Design the first compound gear of a small servo, which takes up to 12 mN m from the motor's pinion at stall and spins at 2,330 rpm without load. It turns greased on a fixed 1.2 mm pin above a 3.6 mm thrust face; from that face, the nine-tooth brass pinion (module 0.3, 20°, shifted out by 0.4 modules) spans -0.25 to 1.55 mm at 9.0 mm centres, and on the same centres the next wheel (50 teeth, module 0.3, 25°, shifted in by 0.25) spans 1.55 to 3.15 and must be driven at 5:1. The input ratio is 5.67:1, another gear begins at 3.65, and nothing may pass a 16.4 mm circle. Friction matters more than play here, and 200,000 are needed each year.

The ratios call for a wheel of 51 teeth and a pinion of ten, made as one piece so that nothing can slip between them. Acetal runs well on a greased steel pin, and a mould forms both rows of teeth at once.

The wheel is 1.0 mm thick, which leaves 0.5 under the next wheel, and measures 15.7 over its tips. Its teeth are thinned for 0.06 mm of backlash, because a tight spot here would take much of the motor's torque. For the same reason the bore is 1.25, which is 0.05 over the pin.

The pinion carries about 12 / 1.5 = 8 N. Its 25° teeth, shifted outward, have thick roots and leave 0.57 mm of plastic round the bore. Overall height is 3.55, so 0.1 mm of float remains.

Three gates fill the wheel evenly. They sit in wells 0.2 deep at 3.2 mm radius, outside the thrust face, where a scar can't rub.

The model, in build123d:

```python
"""First gear. z = 0 is the wheel's underside, 0.05 above the thrust face; GEAR_1_Z to GEAR_3_Z count from the servo's underside."""

import math
from build123d import *

LEAD_IN = 0.3
STAGE_1 = (0.3, 9, 51, 0.4, 20, 0.2)
STAGE_2 = (0.3, 10, 50, 0.25, 25, 0.15)
THRUST_GAP = 0.05
WHEEL_GAP = 0.5  # between gears that overlap in plan; their float and wobble take 0.32 of it at most
GEAR_1_Z, GEAR_1_FACE = 22.9, 1
GEAR_2_Z, GEAR_2_FACE = GEAR_1_Z + GEAR_1_FACE + WHEEL_GAP, 1.6
GEAR_3_Z = GEAR_2_Z + GEAR_2_FACE + WHEEL_GAP
GEAR_1_H = GEAR_3_Z - THRUST_GAP - GEAR_1_Z
GATES = 3
GATE_WELL_D = 1.4
GATE_WELL = 0.2
GEAR_1_GATE_R = 3.2
PIN_D = 1.2
GEAR_1_BORE = PIN_D + 0.05  # freer, as this gear has no torque to spare and its play hardly shows at the horn


def turned(points, x=0, y=0, mode=Mode.ADD):
    """Revolves a half section about the upright through x, y. Its corners are (diameter, z) or (diameter, z, rounding)."""
    with BuildSketch(Plane.XZ.shift_origin((x, 0, 0)).offset(-y)) as half:
        Polygon(*[(p[0] / 2, p[1]) for p in points], align=None)
        for d, z, radius in (p for p in points if len(p) == 3):
            fillet(half.vertices().sort_by_distance((d / 2, z, 0))[0], radius)
    return revolve(half.sketch, Axis((x, y, 0), (0, 0, 1)), mode=mode)


def bore(d, mouth, bottom, x=0, y=0, lead=LEAD_IN, narrowing=0):
    """A hole from height mouth to height bottom, with a lead-in chamfer."""
    inward = math.copysign(lead, bottom - mouth)
    turned([(0, mouth), (d + 2 * lead, mouth), (d, mouth + inward), (d - narrowing, bottom), (0, bottom)], x, y, Mode.SUBTRACT)


def gate_places(radius):
    return [polar(radius, 2 * math.pi * k / GATES - math.pi / 2) for k in range(GATES)]


def gate_wells(radius, z):
    """Sinks a gear's gates into its face at height z."""
    with Locations(*[(x, y, z) for x, y in gate_places(radius)]):
        Cylinder(GATE_WELL_D / 2, 2 * GATE_WELL, mode=Mode.SUBTRACT)


def polar(radius, angle):
    return radius * math.cos(angle), radius * math.sin(angle)


def involute_gear(z, module, teeth, shift, pressure_angle, thinning, toward):
    """A spur gear's section at height z, with one tooth pointing at the angle toward."""
    pressure = math.radians(pressure_angle)
    pitch = module * teeth / 2
    base, root, tip = pitch * math.cos(pressure), pitch + module * (shift - 1.25), pitch + module * (shift + 1)
    foot = root + 0.22 * module  # the rounded root ends here
    start = max(base, foot)
    half_at_base = (math.pi / 2 + 2 * shift * math.tan(pressure) - thinning) / teeth + math.tan(pressure) - pressure

    def half(radius):
        roll = math.acos(min(base / radius, 1))
        return half_at_base - math.tan(roll) + roll

    radii = [start + (tip - start) * (k / 4) ** 1.5 for k in range(5)]
    step = 2 * math.pi / teeth
    with BuildLine() as tooth:
        for side in (-1, 1):
            flank = [polar(r, side * half(r)) for r in radii]
            ThreePointArc(*flank[:3])
            ThreePointArc(*flank[2:])
            if foot < base:
                Line(polar(foot, side * half(start)), flank[0])
        ThreePointArc(polar(tip, -half(tip)), polar(tip, 0), polar(tip, half(tip)))
        ThreePointArc(polar(foot, half(start)), polar(root, step / 2), polar(foot, step - half(start)))
    with BuildSketch(Plane.XY.offset(z)) as section:
        make_face([edge.rotate(Axis.Z, toward + k * 360 / teeth) for k in range(teeth) for edge in tooth.edges()])
    return section.sketch


def pinion(z, stage, tooth_toward):
    module, teeth, _, shift, pressure_angle, _ = stage
    return involute_gear(z, module, teeth, shift, pressure_angle, 0, tooth_toward)


def wheel(z, stage, gap_toward):
    module, _, teeth, shift, pressure_angle, backlash = stage
    return involute_gear(z, module, teeth, -shift, pressure_angle, backlash, gap_toward + 180 / teeth)


with BuildPart() as gear:
    extrude(wheel(0, STAGE_1, -90), GEAR_1_FACE)
    extrude(pinion(GEAR_1_FACE, STAGE_2, -90), GEAR_1_H - GEAR_1_FACE)
    bore(GEAR_1_BORE, GEAR_1_H, 0, lead=0.1)
    gate_wells(GEAR_1_GATE_R, 0)

result = gear.part
```
